Please design the cover of a valve's position box. It keeps out the hose (IP65), lets the switch shaft through and carries a clear dome over the position mark.

Datum: the shaft's axis and the joint with the base (z 0), y to the back.
- **Base:** flat rim, 6 mm wide. Its outer edge has a 45 mm radius in front and is 80 mm wide behind, back to y 58, with rear corners of 24 mm radius and 10 mm fillets where the round front meets the sides. M5 threads lie outside it at (±35, −35) and (±35, 53).
- **Shaft:** 10 mm, up to z 31, with an O-ring of 1.8 mm cord in a groove from z 14 to 16.2.
- **Dome:** sits on z 19 with an O-ring between 53.4 and 57.6 mm in diameter; 4.5 mm screw holes at (±26, ±26).
- **Inside:** collars round the shaft reach z 10. The switches reach z 6.7, within 36 mm of the axis; their highest screw heads, 5.6 mm wide, reach z 9.1 at (−26.7, −17) and (−16.4, 5.2). The terminal strip reaches z 5.5, out to x ±27 and from y 27.5 to 38.5, and its screws reach z 7.9 at (±7, 33).

The yearly number is 3,000.

Three places could let water in: the joint, the shaft and the dome. The joint face has a groove 2.7 mm wide and 1.5 mm deep along the middle of the base's rim. It squeezes 2 mm cord by a quarter. The M5 holes are in ears outside it.

The shaft passes through a 10 mm reamed hole. A boss under the top makes this hole 8 mm long, from z 11, so the shaft's O-ring runs well inside it and the collars below stay 1 mm clear. A cone at the lower end leads the ring in.

The dome's O-ring needs a flat seat, so the top is flat out to about 29 mm radius. The dome's M4 holes are blind, in pillars that reach down inside.

The lid is die cast in A380, which gives the pillars and the curved shell in one shot, with walls of 2.5 mm. It rises to 19 mm over the switches, but only to 9.5 mm at the back, where the contents are lower.

The part in build123d (millimetres):

```python
"""Switch lid."""

from collections import namedtuple
from math import ceil, radians, tan
from build123d import *

UP = (0, 0, 1)
DOWN = (0, 0, -1)
SIDES = (-1, 1)
CORNERS = [(a, b) for a in SIDES for b in SIDES]
FOOT = (Align.CENTER, Align.CENTER, Align.MIN)
CUT = Mode.SUBTRACT
Holes = namedtuple("Holes", "kind d depth way places")  # kind: drill, flat, ream, bore, tap, port (tapped, with a flat floor), or lead (the cone that leads a seal into a bore)
G18, G14, GLAND = 9.73, 13.16, 20
PITCH = {3: 0.5, 4: 0.7, 5: 0.8, 6: 1, 8: 1.25, G18: 0.907, G14: 1.337, GLAND: 1.5}
DIE_STOCK = 0.6
LEAD_IN, LEAD_SLOPE = 0.9, tan(radians(30))
SEAL_GROOVE_W = 2.7
SEAL_GROOVE_H = 1.5
BOX_R = 45
BOX_W = 80
BOX_BACK = 58
BOX_CORNER = 24
BOX_WALL = 2.5
LID_H = 19
EAR_H = 7
LID_SCREWS, DOME_SCREWS = [(35 * s, y) for s in SIDES for y in (-35, 53)], [(26 * a, 26 * b) for a, b in CORNERS]
SPINDLE_D = 10
LID_HOLES = [Holes("ream", SPINDLE_D, 10, UP, [(0, 0, LID_H - 8)]), Holes("drill", 5.5, EAR_H + 1, UP, [(x, y, 0) for x, y in LID_SCREWS]),
             Holes("tap", 4, 7.7, DOWN, [(x, y, LID_H) for x, y in DOME_SCREWS]), Holes("lead", SPINDLE_D, LEAD_IN, UP, [(0, 0, LID_H - 8)])]


def rod(d, length, places=((0, 0, 0),), way=UP, mode=Mode.ADD, draft=0):
    with Locations(*[Plane(p, z_dir=way) for p in places]):
        if draft:
            Cone(d / 2, d / 2 - length * tan(radians(draft)), length, align=FOOT, mode=mode)
        else:
            Cylinder(d / 2, length, align=FOOT, mode=mode)


def pilot(h):
    """Diameter and depth of the drill that makes or prepares a hole."""
    if h.kind in ("tap", "port"):
        return round(h.d - PITCH[h.d] + 0.01, 1), h.depth + 1.6 * PITCH[h.d]
    return {"ream": (ceil(2 * h.d - 1) / 2 if h.d > 13 else round(h.d - 0.2, 1), h.depth + 0.6), "bore": (ceil(2 * h.d - 1) / 2, h.depth)}.get(h.kind, (h.d, h.depth))


def drill(table):
    for h in table:
        d, depth = pilot(h)
        point = d / 2 / tan(radians(59)) if h.kind in ("drill", "ream", "tap") else 0
        side = [(d / 2 + depth * LEAD_SLOPE, 0)] if h.kind == "lead" else [(h.d / 2, 0), (h.d / 2, h.depth), (d / 2, h.depth)]
        tool = spun(dict.fromkeys([(0, 0), *side, (d / 2, depth), (0, depth + point)]))
        with Locations(*[Plane(p, z_dir=h.way) for p in h.places]):
            add(tool, mode=CUT)


def rounded(points):
    """A polygon; a third number rounds that corner."""
    with BuildSketch() as sketch:
        with BuildLine():
            Polyline([p[:2] for p in points], close=True)
        make_face()
        for p in points:
            if p[2:]:
                fillet(sketch.vertices().sort_by_distance((*p[:2], 0))[0], p[2])
    return sketch.sketch


def spun(points):
    with BuildPart() as part:
        with BuildSketch(Plane.XZ):
            add(rounded(points))
        revolve()
    return part.part


def seal_groove(plan, inset=0):
    with BuildPart() as part:
        with BuildSketch():
            add(plan(inset - SEAL_GROOVE_W / 2))
            add(plan(inset + SEAL_GROOVE_W / 2), mode=CUT)
        extrude(amount=SEAL_GROOVE_H, both=True)
    return part.part


def box_plan(inset=0):
    with BuildSketch() as sketch:
        Circle(BOX_R - inset)
        half, back = BOX_W / 2 - inset, BOX_BACK - inset
        add(rounded([(-half, 0), (half, 0), (half, back, BOX_CORNER - inset), (-half, back, BOX_CORNER - inset)]))
        fillet([v for v in sketch.vertices() if 5 < v.Y < 25], 10 + inset)
    return sketch.sketch


def ears(width):
    with BuildSketch() as sketch:
        for x, y in LID_SCREWS:
            SlotCenterPoint((x * 0.95, y - 1.75 * y / abs(y)), (x, y), width)
    return sketch.sketch


def lid_casting(stock=DIE_STOCK):
    with BuildPart() as part:
        for plan, height in ((box_plan(), 4), (ears(11.5), EAR_H)):
            extrude(Pos(0, 0, -stock) * plan, height + stock, taper=2)
        rod(10, LID_H - 3, [(x, y, 3) for x, y in DOME_SCREWS], draft=2)
        for wall, mode in ((0, Mode.ADD), (BOX_WALL, CUT)):
            r = BOX_R - 3 - wall
            add(spun([(0, -stock), (r, -stock), (r - 0.6, 7.5 - 0.4 * wall, 8 - wall), (r - 11 + 0.6 * wall, LID_H - wall, 4 - wall), (0, LID_H - wall)]), mode=mode)
            with BuildSketch(Plane.XY.offset(-stock)):
                with Locations((0, BOX_BACK / 2)):
                    RectangleRounded(BOX_W - 7 - 2 * wall, BOX_BACK - 7 - 2 * wall, BOX_CORNER - 3.5 - wall)
            hump = extrude(amount=9.5 - wall + stock, taper=12, mode=Mode.PRIVATE)
            add(hump.fillet(4 - wall, hump.edges().group_by(Axis.Z)[-1]), mode=mode)
        rod(17, 7, [(0, 0, LID_H - 1)], DOWN, draft=4)
        rod(8.8, 9, [(x, y, LID_H - 2) for x, y in DOME_SCREWS], DOWN, draft=2)
        add(seal_groove(box_plan, 3), mode=CUT)
    return part.part


with BuildPart() as part:
    add(lid_casting())
    split(bisect_by=Plane.XY)
    drill(LID_HOLES)

result = part.part
```
